A cable bundle runs through a hollow robot arm and turns through the arm's deck into a joint, where it twists. This support fixes the bundle at a distance from the joint. Datum: joint axis on the inner face of the arm's deck, x along the arm, mm.
- The bundle is Ø24, with its centre 30 above the deck. It must be tied at x 130 or further, so that the twist is spread. It then twists by up to 0.3° per mm, and bends towards the deck from x 44.
- A hand opening in the opposite deck reaches only to x 58, y ±42.
- M4 threads in the deck at (52, ±28.5).
- M8 screw heads, Ø13 and 8 high, at (48.3, ±12.9) and (37.2, ±33.5).
- The hollow is 60 high.
- Pull on the bundle: about 20 N. Dry.
- Two per robot, 1600 a year.

The screws can only be reached near the joint, but the tie belongs far from it. So the part is a long strip, screwed down at one end and holding the bundle at the other. It is laser cut from 1.5 mm DC01, bent and zinc plated.

The section is a hat 18 mm high, which puts a Ø24 bundle's centre at 30 mm and stiffens the strip. Its two feet rest on the deck over the full 100 mm. Two 4.5 mm holes in the feet fit the threads, and two slots for a cable tie lie 88 mm further on, at x 140.

The hat is 43.5 mm over its legs. It straddles the nearer pair of M8 heads with about 0.8 mm at each side. The strip starts at x 46, clear of the other pair.

At x 46, 94 mm from the tie, the bundle turns by up to 28° and rubs about 6 mm each way over the end of the hat, where a bare cut edge would chafe it. So a push-on nylon edge trim for 1.5 mm sheet, 30 mm long, covers the middle of that edge, with 3 mm to spare at each side of the bundle. It is glued on after plating, so that the bundle can't work it off, and lifts the bundle there by about 1 mm.

CAD program (CadQuery, mm):

```python
"""Tie plate. It is screwed down at one end, and holds the harness at the other, well away from the joint.

The origin lies on the deck, midway between the two screws: x = 0 here is x 52 in the brief.
"""

import cadquery as cq

M4_CLEAR = 4.5


def both_sides(*points):
    return [(x, side * y) for x, y in points for side in (1, -1)]


SHEET_T, BEND_R = 1.5, 1.5
TIE_FEET = 28.5
TIE_SPAN = 43.5
TIE_H = 18
TIE_SLOTS = 12.6
TIE_SLOT = (5.5, 2)
TIE_REACH, TIE_EDGE = 88, 6  # from a tie plate's screws to its tie, and on to its end

TIE_END = TIE_FEET + TIE_EDGE


def hat(end, span, height, x, length):
    """A strip from x on, with two feet that stand on z = 0."""
    outer, inner = span / 2, span / 2 - SHEET_T
    deck = height - SHEET_T
    strip = (
        cq.Workplane("YZ", origin=(x, 0, 0))
        .polyline([
            (-end, 0), (-inner, 0), (-inner, deck), (inner, deck), (inner, 0), (end, 0),
            (end, SHEET_T), (outer, SHEET_T), (outer, height), (-outer, height), (-outer, SHEET_T), (-end, SHEET_T),
        ])
        .close()
        .extrude(length)
    )

    def at_bend(edge):
        return abs(edge.Center().y) < outer + SHEET_T / 2

    def on_inside(edge):
        return SHEET_T / 2 < edge.Center().z < height - SHEET_T / 2

    strip = strip.edges("|X").filter(lambda e: at_bend(e) and on_inside(e)).fillet(BEND_R)
    return strip.edges("|X").filter(lambda e: at_bend(e) and not on_inside(e)).fillet(BEND_R + SHEET_T)


# After plating, a nylon edge trim 30 long is glued over the middle of the hat's edge at x = -TIE_EDGE, where the harness twists.
plate = hat(TIE_END, TIE_SPAN, TIE_H, -TIE_EDGE, TIE_REACH + 2 * TIE_EDGE)

screw_holes = (
    cq.Workplane("XY")
    .pushPoints(both_sides((0, TIE_FEET)))
    .circle(M4_CLEAR / 2)
    .extrude(SHEET_T)
)
tie_slots = (
    cq.Workplane("XY", origin=(TIE_REACH, 0, TIE_H))
    .pushPoints(both_sides((0, TIE_SLOTS)))
    .rect(*TIE_SLOT)
    .extrude(-SHEET_T)
)

result = plate.cut(screw_holes).cut(tie_slots)
```
